Please design the cutting edge of a grab shell that digs wet incinerator ash with scrap iron in it. Datum: the middle of the edge, on the shell's outer face; x runs back along the floor, y along the edge.

The shell's sides stand at y ±588. A 12 mm floor plate begins at x 220, and its outer face is to be continued. Three teeth lie against the outer face, centred at y −470, 0 and 470. Each is held by M16 bolts at x 55, 25 mm either side of its centre, and at x 185 on its centre; the hexagon heads, 24 mm across flats, sit inside the shell. At closing, the edge meets its opposite number end to end, and each floor rises from there at 8° to the horizontal.

A jam in mid-stroke can put 90 kN on a single tooth, along the floor. Number needed: 30 a year.

The edge wears first, so it is a 25 mm bar of 450 HB wear steel, 220 × 1,176 mm, about twice the floor's thickness. The outer face continues the floor and the extra 13 mm stands inside.

A 30° bevel on the inner face sharpens the edge but leaves a 4 mm land at the outer face, so the two lips meet on steel that doesn't fold over. As both floors rise at 8°, the lands touch along their inner corners, which are a blunt 120°, and stand 2 × 4 × sin 8° = 1.1 mm apart at the outer face. The bevel ends 36 mm back. The front bolt heads reach forward to 41 mm at most, so they sit on full thickness.

Nine 17.5 mm holes take the teeth. With 90 kN on one tooth, its three bolts press on the plate with 90,000 / (3 × 16 × 25) = 75 MPa.

The bar is plasma-cut and drilled, and the bevel is milled before welding, while the piece is still easy to hold. Steel this hard is preheated for the weld so that it doesn't crack.

The part in FreeCAD (millimetres):

```python
"""Lip right."""

import math
import FreeCAD as App
import Part
from FreeCAD import Vector

LEFT, RIGHT = -1, 1


def tan(a):
    return math.tan(math.radians(a))


PLATE_T = 12
SHELL_Y = 600
LIP_W, LIP_T, LIP_LAND, LIP_BEVEL = 220, 25, 4, 30
TEETH = [(LEFT, -235), (LEFT, 235), (RIGHT, -470), (RIGHT, 0), (RIGHT, 470)]
TOOTH_BOLTS = [(55, -25), (55, 25), (185, 0)]

FLOOR_Y = SHELL_Y - PLATE_T
hand = RIGHT
LIP_HOLES = [Vector(x, at + y, 0) for h, at in TEETH if h == hand for x, y in TOOTH_BOLTS]

profile = [(0, 0), (LIP_W, 0), (LIP_W, LIP_T), ((LIP_T - LIP_LAND) / tan(LIP_BEVEL), LIP_T), (0, LIP_LAND)]
points = [Vector(x, -FLOOR_Y, z) for x, z in profile]
part = Part.Face(Part.makePolygon(points + points[:1])).extrude(Vector(0, 2 * FLOOR_Y, 0))
part = part.cut([Part.makeCylinder(17.5 / 2, LIP_T + 1, at) for at in LIP_HOLES])

result = part
Part.show(result)
```
